- Carries 10 A at 230 V from one plug pin to a distribution bar.
- Datum: the pin's axis, z=0 at the panel's face, negative inward; mm.
- Pin: 2 (x) by 4 (y). Its share of the plug's withdrawal force is 3.4 to 16 N.
- Nylon seat: 4.9 wide, y=-4.15 to 5.85, z=-19 to -26, closed behind by a cap. In front, a 6.1 x 7 pocket with centring ribs 1.2 wide, beyond y=±2.5, from z=0 to -6.
- The cap ends at z=-29. It passes the contact at x=-1.8, y=1, through an opening 1.4 x 5.4 that runs out toward -x and -y.
- Copper bar: 0.8 thick, upper face y=-3.35, z=-45.5 to -53.5, with a slot 2.9 (x) by 1.8 (z) centred at x=-5.6, z=-51.
- The joint must stay locked if it overheats, and making it must not melt the nylon.
- Indoors, 0 to 40 °C.
- 320,000 a year.

Spring, conductor and joint in one strip suggest brass: C260, 1 mm thick, tinned for soldering, from a progressive die.

A channel 4.6 mm wide fills the seat and carries two leaves, 6 mm wide. Their lips stand 1.2 mm apart and flare to guide the pin, which spreads each by 0.39 mm. At an estimated 10 N a leaf, a pin withdraws with 2 x 10 x 0.3 = 6 N, still to be tested. The leaves' roots are rounded at 0.8 mm to ease the stress there.

The 5 x 1 mm tail carries 2 A/mm². It runs to z=-41, so the soldering iron works at least 12 mm behind the cap.

There the strip folds sideways into a tongue that lies flat on the bar, giving a lap of 5 x 4.4 mm. A 2.5 mm tang goes on through the slot and turns 205 degrees until its tip meets the bar's far face. That hook holds if the solder softens.

CAD program (CadQuery, mm):

```python
"""Live contact."""

from math import atan2, copysign, cos, radians, sin, tan
import cadquery as cq

TAB_T = 0.8
STRIP, STRIP_R = 1, 0.8
CHANNEL_W, CHANNEL_OPEN, CHANNEL_WEB = 4.6, 4, 5.7  # its width, and its open side and its web from the pin's axis
CHANNEL_FRONT, CHANNEL_BACK = -19, -26  # sunk in the body: over 3 of creepage from pole to pole
CHEEK = (CHANNEL_W - STRIP) / 2  # middle of a channel's side
LEAF_W, ROOT_R = 6, 0.8
LEAF = [(CHEEK, CHANNEL_FRONT), (CHEEK, -17.8), (1.1, -4), (1.75, -2.2)]  # a 2 mm pin spreads each leaf, and its cheek, by 0.39: 10 N
TAIL_Y, TAIL_W, TAIL_END, FOLD_L = 1, 5, -41, 6  # long tails keep the soldering iron's heat from the nylon
LIVE_SIDE, EARTH_SIDE = -1, 1  # the edge of the tail from which its tongue is folded
TONGUE_W, SOLDER_GAP = 5, 0.05  # the tongue lies flat on its bar: a soldered lap of 5 x 4.4
TONGUE_X = -CHANNEL_W / 2 - STRIP_R - TONGUE_W / 2
TONGUE_OFF = TAIL_W / 2 + STRIP_R + STRIP / 2  # from the middle of the tail
DROP = {LIVE_SIDE: 0, EARTH_SIDE: 1.5}  # how much farther the tongue lies from its tail: 0 on this contact, 1.5 on the separate earth contact
BAR_Y = 45.5
TANG_W, TANG_BACK, TANG_PROUD, TANG_LEAD = 2.5, 5.7, 4, 0.5  # the tongue's end turns through a slot in the bar
TANG_Z, TANG_TURN = -BAR_Y - TANG_BACK, 205  # and is folded forward from the open rear, until its tip shuts the bar against the tongue
TANG_HEEL = TANG_Z + STRIP / 2 + STRIP_R
OPEN_LEG = SOLDER_GAP + TAB_T + TANG_PROUD - STRIP_R  # the tang's straight end, as stamped and as folded
FOLDED_LEG = (SOLDER_GAP + TAB_T - STRIP_R * (1 - cos(radians(TANG_TURN)))) / sin(radians(TANG_TURN))


def left(way):
    """The direction square to the left of another."""
    return cq.Vector(-way.y, way.x)


def bent_section(workplane, points, thickness=STRIP, radius=STRIP_R):
    """The section of bent sheet about its middle line."""
    middle = [cq.Vector(*p) for p in points]
    half, bend_r = thickness / 2, radius + thickness / 2
    start = middle[0] - left((middle[1] - middle[0]).normalized()) * half
    section = workplane.moveTo(start.x, start.y)
    for path in (middle, middle[::-1]):  # up one face of the sheet and back down the other
        ways = [(q - p).normalized() for p, q in zip(path, path[1:])]
        first = path[0] + left(ways[0]) * half
        section = section.lineTo(first.x, first.y)
        for corner, a, b in zip(path[1:-1], ways, ways[1:]):
            angle = atan2(a.x * b.y - a.y * b.x, a.dot(b))
            r = copysign(bend_r, angle)
            centre = corner - a * (bend_r * tan(abs(angle) / 2)) + left(a) * r
            p, q, s = [centre - left(way) * (r - half) for way in (a, (a + b).normalized(), b)]
            section = section.lineTo(p.x, p.y).threePointArc((q.x, q.y), (s.x, s.y))
        last = path[-1] + left(ways[-1]) * half
        section = section.lineTo(last.x, last.y)
    return section.close()


side = LIVE_SIDE
folded = True

web, tongue = CHANNEL_WEB - STRIP / 2, TAIL_Y + side * (TONGUE_OFF + DROP[side])
turn, leg = (TANG_TURN, FOLDED_LEG) if folded else (90, OPEN_LEG)

channel = bent_section(
    cq.Workplane("XY", origin=(0, 0, CHANNEL_BACK)),
    [(-CHEEK, -CHANNEL_OPEN), (-CHEEK, web), (CHEEK, web), (CHEEK, -CHANNEL_OPEN)],
).extrude(CHANNEL_FRONT - CHANNEL_BACK)

# the leaves' edges, with round roots
leaf_edges = (
    cq.Workplane("YZ", origin=(-CHANNEL_W, 0, 0))
    .pushPoints([(s * LEAF_W, CHANNEL_FRONT / 2) for s in (-1, 1)])
    .rect(LEAF_W, -CHANNEL_FRONT)
    .extrude(2 * CHANNEL_W)
    .edges("|X")
    .fillet(ROOT_R)
)
leaf = (
    bent_section(cq.Workplane("XZ", origin=(0, LEAF_W / 2 + ROOT_R, 0)), LEAF)
    .extrude(LEAF_W + 2 * ROOT_R)
    .cut(leaf_edges)
)

tail = cq.Workplane("XY", origin=(-CHEEK, TAIL_Y, TAIL_END)).box(
    STRIP, TAIL_W, CHANNEL_BACK - TAIL_END, centered=(True, True, False)
)

fold = bent_section(
    cq.Workplane("XY", origin=(0, 0, TAIL_END)),
    [(-CHEEK, TAIL_Y), (-CHEEK, tongue), (TONGUE_X - TONGUE_W / 2, tongue)],
).extrude(FOLD_L)

tongue_strip = cq.Workplane("XY", origin=(TONGUE_X, tongue, TANG_HEEL)).box(
    TONGUE_W, STRIP, TAIL_END - TANG_HEEL, centered=(True, True, False)
)


def curl(r, angle, run=0):
    """A point (y, z) of the tang's bend, or straight on from it."""
    a = radians(angle)
    return (
        tongue + side * (STRIP_R + STRIP / 2 - r * cos(a) + run * sin(a)),
        TANG_HEEL - r * sin(a) - run * cos(a),
    )


inner, outer = STRIP_R, STRIP_R + STRIP
tip = curl(STRIP_R + STRIP / 2, turn, leg)
tang = (
    cq.Workplane("YZ", origin=(TONGUE_X - TANG_W / 2, 0, 0))
    .moveTo(*curl(inner, 0))
    .threePointArc(curl(inner, turn / 2), curl(inner, turn))
    .lineTo(*curl(inner, turn, leg))
    .lineTo(*curl(outer, turn, leg))
    .lineTo(*curl(outer, turn))
    .threePointArc(curl(outer, turn / 2), curl(outer, 0))
    .close()
    .extrude(TANG_W)
    .faces(cq.selectors.NearestToPointSelector((TONGUE_X, *tip)))
    .edges("not |X")
    .chamfer(TANG_LEAD)
)

result = (
    channel.union(leaf)
    .union(leaf.mirror("YZ"))
    .union(tail)
    .union(fold)
    .union(tongue_strip)
    .union(tang)
)
```
